- Anchors the upper ends of two prop rods that steady a drone's rotor arm from the body wall.
- Datum: the wall's face, midway between two M8 threads in a post behind it. The threads are 46 mm apart, one above the other.
- The arm runs at 30° to the wall's normal in plan, to the left on half of the brackets and to the right on the others.
- The rods lie either side of the arm's vertical plane, their inner faces 54 mm apart. Each ends in a flat eye 6 mm thick with an 8.2 mm hole, 34 mm from the datum along the arm.
- They slope at 41° to the horizontal.
- Each rod pushes or pulls with about 7 kN, estimated with the arm's root free to turn.
- Vibration and rain.
- Number needed: 120 a year.

Two rods at 7 kN put 9 kN of vertical load on the bracket, 29 mm off the wall. I mill it from 7075 as a 10 mm back plate with a boss in the middle. The boss is 24 mm high, and its root bends at about 30 MPa.

In plan its sides run along the arm, 54 mm apart, so each eye lies flat on a face and its screw isn't bent. Each face has an M8 thread 17 mm deep.

The plate is 68 mm high, with 9 mm holes 23 mm above and below the middle. The boss's height leaves 4.5 mm beside an M8 cap head, so the screws go straight in.

The shape is the same above and below its middle. Turned over, it suits an arm that leans the other way, and one part serves all four places. Outline and steps are cut from both ends, then holes and threads are drilled in a jig.

The part in CadQuery (millimetres):

```python
"""Nose bracket."""

import math
import cadquery as cq

STAY_SPREAD = 54
RING_BOSS = 11
BRACKET_H, BRACKET_BOSS, BRACKET_EAR, BRACKET_SCREW_Z = 68, 24, 10, 23
SKEW = 30
STAYS = {"side": dict(reach=18, skew=0), "nose": dict(reach=34, skew=SKEW)}
PITCH = {3: 0.5, 4: 0.7, 5: 0.8, 6: 1, 8: 1.25, 10: 1.5}
CLEAR = {3: 3.4, 4: 4.5, 5: 5.5, 6: 6.6, 8: 9, 10: 11}
Y = cq.Vector(0, 1, 0)
SIDES = (1, -1)


def polar(r, angle):
    return r * math.cos(math.radians(angle)), r * math.sin(math.radians(angle))


def facing(at, way):
    """A workplane whose z points along way, which is level."""
    return cq.Workplane(cq.Plane(origin=at, xDir=(0, 0, 1), normal=way))


def drill_depth(d, depth):
    return depth + 3 * PITCH[d]


def tapped(place, d, depth):
    """A blind thread, down from the workplane, and its core hole."""
    thread = place.circle(d / 2).extrude(-depth)
    core = place.circle((d - PITCH[d]) / 2).extrude(-drill_depth(d, depth))
    return thread.union(core)


STAY_THREAD = 17


def bracket_outline(kind):
    """In plan: the back lies on the wall at x = 0, the sides run along the arm."""
    stay = STAYS[kind]
    along = cq.Vector(*polar(1, stay["skew"]))
    across = cq.Vector(*polar(STAY_SPREAD / 2, stay["skew"] + 90))
    back, nose = Y * (STAY_SPREAD / 2 / along.x), along * (stay["reach"] + RING_BOSS)
    return [(p.x, p.y) for p in (back * -1, nose - across, nose + across, back)]


def bracket_eyes(kind):
    stay = STAYS[kind]
    across = cq.Vector(*polar(1, stay["skew"] + 90))
    middle = cq.Vector(*polar(stay["reach"], stay["skew"]))
    return [(middle + across * (s * STAY_SPREAD / 2), across * s) for s in SIDES]


kind = "nose"

bracket = cq.Workplane("XY").polyline(bracket_outline(kind)).close().extrude(BRACKET_H / 2, both=True)

bracket = bracket.cut(
    cq.Workplane("XY")
    .pushPoints([(BRACKET_EAR + BRACKET_H / 2, 0, s * (BRACKET_BOSS + BRACKET_H) / 2) for s in SIDES])
    .box(BRACKET_H, 3 * STAY_SPREAD, BRACKET_H)
)

bracket = bracket.cut(
    cq.Workplane("YZ")
    .pushPoints([(0, s * BRACKET_SCREW_Z) for s in SIDES])
    .circle(CLEAR[8] / 2)
    .extrude(BRACKET_EAR)
)

for at, way in bracket_eyes(kind):
    bracket = bracket.cut(tapped(facing(at, way), 8, STAY_THREAD))

result = bracket
```
